Clean air comes down into a solvent bottle through a one-way valve, and this is its upper half, with the face that the rubber disc shuts against. Heights run up from the seam with the lower half. That half is of PP and has a spigot 2.8 mm long with a 7.6 mm bore, which goes in for good. The spigot is 8.8 across at its end and widens to 9.4; the last 0.9 before the seam is 9.8 across, of which 0.2 a side is stock that melts in an ultrasonic shear weld. On the spigot's end rests the disc's rim, 9.2 mm outside and 1.4 thick, to be squeezed 20%.

The disc's sealing centre is 4 mm across and hangs on soft arms. Left alone, its top would lie at 4.06 mm; pushing it down 0.4 mm gives the right closing force. It must hold 0.3 bar of vapour from below. A filter's male Luer lock (ISO 80369-7) fits on top, tightened to 100 N mm. Neighbouring parts leave a radius of 6.6 mm, and the direction of flow must be visible. 5,000 a year.

Two depths from the seam decide how this half works. The socket is 3.92 deep, so the 2.8 spigot leaves 1.12 for the rim, 20% less than its 1.4. The seat lies at 3.66, which holds the disc 0.4 down from its free height.

The seat is a flat ring, 3.2 outside and about 2.3 inside, on a short post from the chamber's roof. It is smaller than the 4 mm disc, so the disc covers it even a little off centre. Vapour from below presses the disc harder onto it.

PP stands the vapour and welds to the other half. It is injection moulded: a core pin forms the seat, so no parting line crosses it, and two jaws form the outside. The top is a female Luer with 6% taper and two lugs. Six ribs, 12 across, take the fingers, and a raised arrow points toward the seam, the way air flows.

The part in CadQuery (millimetres):

```python
"""Valve inlet."""

from math import radians, tan
import cadquery as cq

DRAFT = 0.6
SLOPE = tan(radians(DRAFT))
LUER_TAPER = 0.06
LUER_MOUTH = 4.29
LUER_L = 7.8
LUG_D, LUG_W, LUG_T, LUG_RAMP = 7.78, 3, 1.2, 11
VALVE_D, BARREL_L, STEP_D, STEP_H = 11.1, 7.7, 8.5, 1.3
HUB_D, VALVE_HALF_L = 5.9, 15.3
VALVE_RIBS, VALVE_FLATS = 6, 12
VALVE_RIB_W, VALVE_RIB_FLANK, VALVE_RIB_Z, VALVE_RIB_RAMP = 2.6, 30, 0.6, 0.7
ARROW_L, ARROW_W, ARROW_STEM, ARROW_RELIEF, ARROW_Z = 2.6, 2, 1, 0.2, 2.9
SPIGOT_D, SPIGOT_H, CHAMBER_D, CHAMBER_L = 9.4, 2.8, 7.6, 6.2
SEAT_D, SEAT_BORE, SEAT_PRELOAD = 3.2, 2.2, 0.4
RIM_SQUEEZE = 0.28
DISC_T = 1.4
SOCKET_L, DISC_Z = SPIGOT_H + DISC_T - RIM_SQUEEZE, SPIGOT_H - RIM_SQUEEZE / 2


def section(points, rounds=()):
    """Half section of a round piece from (radius, height) corners; rounds are (corner, fillet radius)."""
    half = cq.Sketch().polygon([*points, points[0]])
    for corner, radius in rounds:
        half = half.vertices(cq.selectors.NearestToPointSelector((*corner, 0))).fillet(radius).reset()
    return half


def female_luer(mouth):
    """Corners of a female Luer taper that opens upward, from the mouth down."""
    return [(LUER_MOUTH / 2, mouth), ((LUER_MOUTH - LUER_TAPER * LUER_L) / 2, mouth - LUER_L)]


def luer_lugs(hub_d, mouth):
    """The two lugs of a female Luer lock; their undersides rise with the collar's thread."""
    half, thin = LUG_W / 2, LUG_T - LUG_W * tan(radians(LUG_RAMP))
    ring = cq.Workplane("XY").circle(LUG_D / 2).circle(hub_d / 2).extrude(2 * mouth)
    lug = (
        cq.Workplane("XZ")
        .polyline([(-half, mouth - LUG_T), (half, mouth - thin), (half, mouth), (-half, mouth)])
        .close()
        .extrude(LUG_D)
        .intersect(ring)
    )
    return lug.union(lug.rotate((0, 0, 0), (0, 0, 1), 180))


def valve_half(arrow_way):
    """Ribbed barrel with a female Luer lock on top; its raised flow arrow points up (+1) or down (-1)."""
    r, flat, step_top = VALVE_D / 2, VALVE_FLATS / 2, BARREL_L + STEP_H
    ramp_top = VALVE_RIB_Z + VALVE_RIB_RAMP
    step_edge, hub_root = (STEP_D / 2, step_top), (HUB_D / 2, step_top)
    roof_corner = (CHAMBER_D / 2 - CHAMBER_L * SLOPE, CHAMBER_L)

    crest = VALVE_RIB_W / 2
    root = crest + tan(radians(VALVE_RIB_FLANK))
    outline = [(-crest, -flat), (crest, -flat), (root, 1 - flat), (-root, 1 - flat)]
    widest = cq.Workplane("XY", origin=(0, 0, ramp_top))
    rib = widest.polyline(outline).close().extrude(BARREL_L - ramp_top, taper=DRAFT)
    rib = rib.union(widest.polyline(outline).close().extrude(-VALVE_RIB_RAMP))
    rib = rib.edges("<Z").edges("<Y").chamfer(VALVE_RIB_RAMP - 0.05)

    profile = section([(CHAMBER_D / 2, 0), (r - 0.3, 0), (r, 0.15), (r - BARREL_L * SLOPE, BARREL_L), (STEP_D / 2, BARREL_L),
                       step_edge, hub_root, (HUB_D / 2, VALVE_HALF_L), *female_luer(VALVE_HALF_L),
                       (SEAT_BORE / 2, VALVE_HALF_L - LUER_L), (SEAT_BORE / 2, CHAMBER_L), roof_corner],
                      [(step_edge, 0.5), (hub_root, 0.6), (roof_corner, 0.5)])
    half = cq.Workplane("XZ").placeSketch(profile).revolve(360, (0, 0, 0), (0, 1, 0))
    half = half.union(luer_lugs(HUB_D, VALVE_HALF_L))
    for i in range(VALVE_RIBS):
        half = half.union(rib.rotate((0, 0, 0), (0, 0, 1), i * 360 / VALVE_RIBS))

    tip, stem, barb = ARROW_L / 2, ARROW_STEM / 2, ARROW_W / 2
    neck = tip - barb
    tail_z, neck_z, tip_z = (ARROW_Z + arrow_way * along for along in (-tip, neck, tip))
    arrow = (
        cq.Workplane("XZ", origin=(0, -r, 0))
        .polyline([(-stem, tail_z), (-stem, neck_z), (-barb, neck_z), (0, tip_z),
                   (barb, neck_z), (stem, neck_z), (stem, tail_z)])
        .close()
        .extrude(flat - r + ARROW_RELIEF)
    )
    return half.union(arrow)


shell = valve_half(-1)

# socket for the disc's rim and the spigot
socket = cq.Workplane("XY").circle(SPIGOT_D / 2).extrude(SOCKET_L, taper=DRAFT)

draw = CHAMBER_L * SLOPE
seat = DISC_Z + DISC_T - SEAT_PRELOAD  # the flat seat holds the disc down against its arms
seat_ring = (
    cq.Workplane("XZ")
    .placeSketch(section([(SEAT_BORE / 2 + draw, seat), (SEAT_D / 2, seat), (SEAT_D / 2 + 0.3, CHAMBER_L),
                          (SEAT_BORE / 2, CHAMBER_L)]))
    .revolve(360, (0, 0, 0), (0, 1, 0))
)

result = shell.cut(socket).union(seat_ring)
```
